A drone's forward camera tilts between two fixed cheeks. The cradle holds it and takes the drive from a servo's gear. Origin on the tilt axis at the camera's middle; x along the lens, y left.

- Camera: 19 x 19 mm, from x = -6 to 8, with an M2 thread 4 mm deep in each side on the tilt axis. The lens in front and the socket behind stay free.
- Cheeks: inner faces at y = ±12, with 7.3 mm bores and O-rings of 6.5 x 1.5 mm. The bores end at y = ±17.
- Driving gear: 24 teeth, module 1, 20 degrees, on a parallel axis 24 mm behind, from y = 9.7 to 11.7. The camera turns through the same angle as the servo.
- Frame plates lie 17 mm above and 15 mm below the axis.
- Travel 45 degrees up, 40 down; up to 0.18 N m.
- 100 a year.

Only 2.5 mm is free between camera and cheek on each side, so arm and gear have to share it. The left arm is itself the gear: 24 teeth of module 1, 2.05 mm thick. At 0.18 N m a tooth carries 0.18 / 0.012 = 15 N, about 22 MPa, which PA12 stands. Each tooth is 0.1 mm thin, for backlash.

The right arm is a plain disc of 16 mm with an upright. A bridge 1.6 mm thick joins the arms over the camera, and leaves lens and socket open. The gear's tip radius of 13 mm clears both frame plates.

Trunnions of 7 mm, 5 mm long, run in the cheeks. They are hollow, so the M2 screws sit inside them on the tilt axis and take no room of their own. A 6 mm screw then has 3 mm of thread in the camera. Printing makes gear, yoke and trunnions as one piece.

The model, in build123d:

```python
"""Camera cradle. A yoke over the camera, with the tilt gear as its left arm. The origin is on the tilt axis."""

import math
from build123d import *

SIDES = (1, -1)
M2_CLEAR = 2.4
EDGE_BREAK = 0.3
TRUNNION_D = 7
TRUNNION_L = 5
CAMERA_SCREW_Y = 12.5
CAMERA_W = 19
CAMERA_BACK = -6
CRADLE_PLAY, CRADLE_BRIDGE_T, CRADLE_DISC_D = 0.15, 1.6, 16
MODULE, TEETH, PRESSURE_ANGLE, BACKLASH, GEAR_Y, GEAR_W = 1, 24, 20, 0.2, 9.7, 2
UP = (Align.CENTER, Align.CENTER, Align.MIN)


def polar(angle, r, t=0):
    """The point r out along the direction at that angle, and t to its left."""
    c, s = math.cos(math.radians(angle)), math.sin(math.radians(angle))
    return (r * c - t * s, r * s + t * c)


def across(y):
    """The plane at y on which a side view is sketched; it looks toward -y."""
    return Plane.XZ.offset(-y)


def gear_outline(y):
    """An involute spur gear about the y axis, with a tooth toward +x."""
    pitch = MODULE * TEETH / 2
    base, root, tip = pitch * math.cos(math.radians(PRESSURE_ANGLE)), pitch - 1.25 * MODULE, pitch + MODULE
    involute = lambda r: math.tan(math.acos(base / r)) - math.acos(base / r)
    half = lambda r: math.degrees((math.pi * MODULE - BACKLASH) / 4 / pitch + involute(pitch) - involute(r))
    with BuildSketch(across(y)) as gear:
        with BuildLine():
            for a in range(0, 360, 360 // TEETH):
                for s in SIDES:
                    Line(polar(a + s * half(base), root), polar(a + s * half(base), base))
                    ThreePointArc(*[polar(a + s * half(r), r) for r in (base, pitch, tip)])
                Line(polar(a - half(tip), tip), polar(a + half(tip), tip))
                Line(polar(a + half(base), root), polar(a + 360 / TEETH - half(base), root))
        make_face()
    return gear.sketch


inner, outer = CAMERA_W / 2 + CRADLE_PLAY, GEAR_Y + GEAR_W
with BuildPart() as cradle:
    extrude(gear_outline(outer), outer - inner)
    with BuildSketch(across(-inner)):
        Circle(CRADLE_DISC_D / 2)
        with Locations((CAMERA_BACK + 1, 0)):
            Rectangle(-2 * (CAMERA_BACK + 1), inner + CRADLE_BRIDGE_T, align=Align.MIN)
    extrude(amount=outer - inner)
    with Locations((0, 0, inner)):
        Box(-2 * (CAMERA_BACK + 1), 2 * inner, CRADLE_BRIDGE_T, align=UP)
    for s in SIDES:
        with Locations(Plane((0, s * outer, 0), z_dir=(0, s, 0))):
            Cylinder(TRUNNION_D / 2, TRUNNION_L, align=UP)
        chamfer(cradle.edges().sort_by(Axis.Y)[-1 if s > 0 else 0], EDGE_BREAK)
        with Locations(Plane((0, s * (outer + TRUNNION_L), 0), z_dir=(0, s, 0))):
            CounterBoreHole(M2_CLEAR / 2, 2.1, outer + TRUNNION_L - CAMERA_SCREW_Y, 2 * TRUNNION_L)

result = cradle.part
```
